- Stops the body of a servo motor's encoder from turning, while letting it follow the shaft it rides on.
- Datum: rear face of the motor's shield, on the shaft axis.
- Shield: hollow and open at this face, 65 mm across between its side walls; two M2.5 threads at radius 31.5, opposite each other, in bosses on those walls. Their screws are tightened from the rear with the encoder in place.
- Encoder: body 56 mm across; two M2.5 threads at radius 24.5, at 90° to the shield's, on 5.6 mm pads that stand 1 mm proud. Screwed on from the front beforehand.
- Shaft: 12 mm, turning through the middle at up to 6,000 rpm.
- Motion: 0.02 mm run-out across; ±0.15 mm seating spread along the axis.
- Force on the encoder's bearings: under 5 N.
- Rotational resonance of the body (1.0e-4 kg m² with its cap): above 800 Hz.
- 6,000 a year.

The part must be soft across and along the shaft but stiff in rotation. A flat plate with slender links does this: sideways motion bends them, while turning stretches them.

It is blanked from 0.4 mm hard 301 strip in one stroke, so all holes and slots keep their places. Four slots, 32 x 1.6 mm, leave links 1 mm wide along the edges of a stiff frame. One opposite pair carries the ears for the shield, the other the eyes for the encoder.

I estimate 130 N/mm across, 4 N/mm along and 3,500 N m/rad in turning, all to be tested. Run-out then costs 0.02 x 130 = 2.6 N and seating spread 0.6 N. The resonance is √(3,500/1.0e-4)/2π, about 940 Hz.

At 31.5 mm radius the 4.5 mm screw heads clear the encoder body by 1.25 mm, so a key reaches them. The bore is 20 mm, well clear of the shaft.

CAD program (CadQuery, mm):

```python
"""Encoder coupling. Four slender links lie as chords on a stiff frame: one pair carries the ears on the shield, the other the eyes on the encoder.
They bend across, 130 N/mm, and along the axis, 4 N/mm; turning stretches them, 3500 N m/rad."""

import cadquery as cq

COUPLING_T = 0.4
COUPLING_D = 62
COUPLING_BORE = 20
EAR_R = 31.5
EAR_W = 7
LINK_R, LINK_W, LINK_SPAN, LINK_SLOT, EYE_D = 24.5, 1, 32, 1.6, 5.6
CLEARANCE = {2: 2.4, 2.5: 2.9, 3: 3.4, 4: 4.5, 5: 5.5}

eyes = [(0, LINK_R), (0, -LINK_R)]
square = cq.Workplane("XY").rect(2 * LINK_R + LINK_W, 2 * LINK_R + LINK_W).extrude(COUPLING_T)
ears = cq.Workplane("XY").slot2D(2 * EAR_R + EAR_W, EAR_W).extrude(COUPLING_T)
links = (
    cq.Workplane("XY")
    .pushPoints(eyes)
    .circle(EYE_D / 2)
    .extrude(COUPLING_T)
    .pushPoints(eyes)
    .rect(LINK_SPAN, LINK_W)
    .extrude(COUPLING_T)
)

blank = (
    cq.Workplane("XY")
    .circle(COUPLING_D / 2)
    .extrude(COUPLING_T)
    .intersect(square)
    .union(ears)
    .polarArray(LINK_R - (LINK_W + LINK_SLOT) / 2, 0, 360, 4)
    .slot2D(LINK_SPAN, LINK_SLOT, 90)
    .cutBlind(COUPLING_T)
    .pushPoints(eyes)
    .circle(EYE_D / 2 + LINK_SLOT)
    .cutBlind(COUPLING_T)
    .union(links)
)


def at_link_middle(edge):
    x, y = abs(edge.Center().x), abs(edge.Center().y)
    return min(x, y) < EYE_D and max(x, y) < EAR_R - 1


coupling = (
    blank.edges("|Z")
    .filter(at_link_middle)
    .fillet(0.6)
    .cut(cq.Workplane("XY").circle(COUPLING_BORE / 2).extrude(COUPLING_T))
    .cut(
        cq.Workplane("XY")
        .pushPoints([(EAR_R, 0), (-EAR_R, 0), (0, LINK_R), (0, -LINK_R)])
        .circle(CLEARANCE[2.5] / 2)
        .extrude(COUPLING_T)
    )
)

result = coupling
```
